Operators want a small level ledge on the side of the loader's column for hand tools, at least 85 x 100 mm, good for 10 kg.

The column's side plate leans inward by 5 degrees toward the top. It has four tapped M8 holes in a pattern 50 mm wide and 26 mm high; their screws have 14 mm button heads and are driven from outside. The ledge goes above the pattern, and a hex key must still reach the upper screws. The column starts and stops several times a minute. Quantity: 20 a year.

One strip of 6.35 mm mild steel, laser-cut and bent once, makes both the upright and the ledge. The upright lies flat on the leaning side plate, so a square bend would tip the ledge by 5 degrees. It is bent through 95 degrees instead, and the ledge lies level.

The strip is 96 mm wide and the ledge has 112 mm of flat beyond the bend. With 100 N at its outer edge, about 127 mm out, the bend sees 12.7 N m and 20 MPa. The plate is stiffer than it needs to be, which also keeps it quiet when the column starts and stops.

The upper screws sit 49 mm below the ledge's top. That leaves over 30 mm between their heads and the ledge for a hex key. The free corners are rounded to 8 mm, and the rim's to 11 mm outside, because people pass close by.

A plain ledge is not fit for loose tools: with no rim at all, starts and stops can shift them over an open edge, and they fall in the column's way. So a 25 x 3 mm strip of mild steel runs round the three open edges, welded on from below and flush with the ledge's underside. It stands almost 19 mm above the ledge, and the flat inside it stays 96 x 112 mm. Its ends run on past the bend to within 5 mm of the column; if they stopped at the flat, small tools could slip out sideways through gaps of about 17 mm.

The model, in CadQuery:

```python
"""Shelf. Its upright lies on the leaning side plate, so its ledge is bent to lie level."""

import cadquery as cq

T5 = 4.76
T6 = 6.35
T10 = 9.53
CLEAR = {3: 3.4, 4: 4.5, 5: 5.5, 6: 6.6, 8: 9, 10: 11, 12: 13.5, 16: 17.5}


def bend_radius(t):
    """Inside a bend on the brake."""
    return {T5: 6, T6: 9, T10: 15}.get(t, t)


def setback(t):
    """From a right-angled bend's outer face to where the sheet is flat again."""
    return bend_radius(t) + t


def grid(dx, dy, x=0, y=0):
    """The four corners of a pattern dx by dy about (x, y)."""
    return [(x + i * dx / 2, y + j * dy / 2) for i in (-1, 1) for j in (-1, 1)]


COLUMN_LEAN = 5
SHELF_W = 96
SHELF_DROP = 96
SHELF_REACH = 112
SHELF_SCREWS = grid(50, 26, 0, -62)
RIM_H = 25
RIM_T = 3
RIM_BACK = 14  # the rim's ends run that far past the flat, toward the column


def leg(w, h, radius, t, back=0):
    """A plate from y = -back to y = h, with its far corners rounded."""
    return (
        cq.Workplane("XY")
        .box(w, h + back, t, centered=(True, False, False))
        .edges("|Z and >Y")
        .fillet(radius)
        .translate((0, -back, 0))
    )


bend = setback(T6)

upright = (
    cq.Workplane("XY")
    .box(SHELF_W, SHELF_DROP - bend, T6, centered=(True, False, False))
    .edges("|Z and <Y")
    .fillet(8)
    .translate((0, -SHELF_DROP, 0))
)

corner = (
    cq.Workplane("XZ", origin=(0, -bend, 0))
    .center(0, T6 / 2)
    .rect(SHELF_W, T6)
    .revolve(90 + COLUMN_LEAN, (0, bend - T6 / 2), (1, bend - T6 / 2))
)

# The ledge and its rim are drawn flat, then turned up about the bend's axis
ledge = leg(SHELF_W, SHELF_REACH, 8, T6)

# The rim, a strip welded on after the bend; the ledge's plane is its top face, and looks down
rim = (
    leg(SHELF_W + 2 * RIM_T, SHELF_REACH + RIM_T, 8 + RIM_T, RIM_H, RIM_BACK)
    .cut(leg(SHELF_W, SHELF_REACH, 8, RIM_H, RIM_BACK))
    .translate((0, 0, T6 - RIM_H))
)

ledge, rim = (
    part.translate((0, -bend, 0)).rotate((0, -bend, bend), (1, -bend, bend), 90 + COLUMN_LEAN)
    for part in (ledge, rim)
)

screw_holes = cq.Workplane("XY").pushPoints(SHELF_SCREWS).circle(CLEAR[8] / 2).extrude(T6)

result = upright.union(corner).union(ledge).union(rim).cut(screw_holes)
```
